A belt axis 2,170 mm long lies on its side on a travelling bridge, and its open front needs a cover, 200 a year, that keeps hands and dirt off the belt while the carriage reaches round both edges. Heights are from the axis's back and widths from its middle: a 15 mm end plate at each end offers a crowned edge, 89 high in the middle, bent at ±44.5 with a radius of 57 and falling to 80.5 at ±68.5, with M4 threads at ±28 in mid-thickness; the axis's side walls end 62 high, the carriage's wings pass outside ±73, the screw heads of its belt clamp reach 87.9, and its plastic buttons reach 88.5 at ±31. A one-piece cable trough of about 2 kg, with a chain in it, is screwed to the front at ±14, at 12, 1,085 and 2,158 mm from the profile's drive end, and the bridge can stop at 7 m/s².

One section over the whole length means an extrusion: 6063-T6, cut to 2,200 mm so that it covers both end plates, drilled in a jig and anodised.

It is 3 mm thick and 140 wide, which leaves 3 mm to the carriage's wings on each side. The crown follows the end plates and makes the section 11.5 mm deep, so it is stiffer than a flat strip. Even so, a 3 mm cover over 2.2 m will bow in a quick stop. The carriage's buttons, 0.5 mm below it, catch it before it touches the belt clamp, and the one-piece trough stiffens it from outside.

The cover does not keep out fingers or falling dirt: the carriage needs an open slot along each edge, 18.5 mm high between side wall and cover, with the belt about 54 mm inside, and one slot faces up. So the gantry's designer is asked for an interlocked fence, 2 m high and at least 850 mm from all that moves, without which the gantry must not run, and the axis's designer for a sheet roof over its upper slot, 2,170 mm long, 3 mm clear of the carriage and reaching 95 mm from the axis's back. That roof hides the carriage's two upper grease nipples, so it needs two plugged 10 mm holes for the grease gun, 332 mm apart and 71.5 mm from the axis's back. The roof is screwed to the axis's upper side wall, on a 3 mm packing strip, so the cover needs no holes for it.

Four 4.5 mm holes take the end screws. The trough's six M3 threads are cut straight through the 3 mm wall, which gives six pitches each, enough for so light a load.

CAD program (OpenSCAD, mm):

```openscad
// Beam cover.

$fn = 96;
eps = 0.01;

Y_LENGTH = 2170;
END_T = 15;
COVER_TOP = 92;
COVER_T = 3;
COVER_R = 60;
COVER_SCREW_Y = 28;
COVER_SCREW_D = 4.5;  // clearance for M4
COVER_UNDER = COVER_TOP - COVER_T;
COVER_EDGE = [70, 83.5];
COVER_LIP = [68.5, 80.5];
COVER_FLAT = 45;
Y_TRAY_SCREWS = [12, 14];
TRAY_SCREW_D = 3;  // M3 thread
ARC_STEPS = 24;

COVER_KNEE = [COVER_FLAT - 0.5, COVER_UNDER, COVER_R - COVER_T];
Y_COVER = [-END_T, Y_LENGTH + 2 * END_T];  // start, length

function unit(v) = v / norm(v);

// A whole outline from its right half.
function mirrored(half) = concat(
    half,
    [for (i = [len(half) - 1 : -1 : 0]) [-half[i].x, half[i].y, half[i].z]]
);

// The arc that rounds corner p between its neighbours.
function rounded(before, p, after, r) =
    let (
        u = unit(before - p),
        v = unit(after - p),
        half = acos(u * v) / 2,
        centre = p + unit(u + v) * r / sin(half),
        first = p + u * r / tan(half) - centre,
        from = atan2(first.y, first.x),
        sweep = sign(cross(-u, v)) * (180 - 2 * half)
    )
    [for (i = [0 : ARC_STEPS])
        let (a = from + sweep * i / ARC_STEPS)
        centre + r * [cos(a), sin(a)]];

// A face through (x, y, corner radius).
module outline(points) {
    n = len(points);
    xy = [for (p = points) [p.x, p.y]];
    polygon([
        for (i = [0 : n - 1])
            each points[i].z > 0
                ? rounded(xy[(i + n - 1) % n], xy[i], xy[(i + 1) % n], points[i].z)
                : [xy[i]]
    ]);
}

module cover_section() {
    outline(mirrored([
        COVER_KNEE,
        [COVER_LIP.x, COVER_LIP.y, 0],
        [COVER_EDGE.x, COVER_EDGE.y, 1],
        [COVER_FLAT, COVER_TOP, COVER_R]
    ]));
}

// Pairs of through holes at the stations x, at y to both sides.
module cover_holes(stations, y, d) {
    for (x = stations, s = [1, -1])
        translate([x, s * y, COVER_UNDER - eps])
            cylinder(d = d, h = COVER_T + 2 * eps);
}

difference() {
    translate([Y_COVER[0], 0, 0])
        rotate([90, 0, 90])
            linear_extrude(height = Y_COVER[1])
                cover_section();

    // ends
    cover_holes([-END_T / 2, Y_LENGTH + END_T / 2], COVER_SCREW_Y, COVER_SCREW_D);

    // tray
    cover_holes(
        [Y_TRAY_SCREWS[0], Y_LENGTH / 2, Y_LENGTH - Y_TRAY_SCREWS[0]],
        Y_TRAY_SCREWS[1],
        TRAY_SCREW_D
    );
}
```
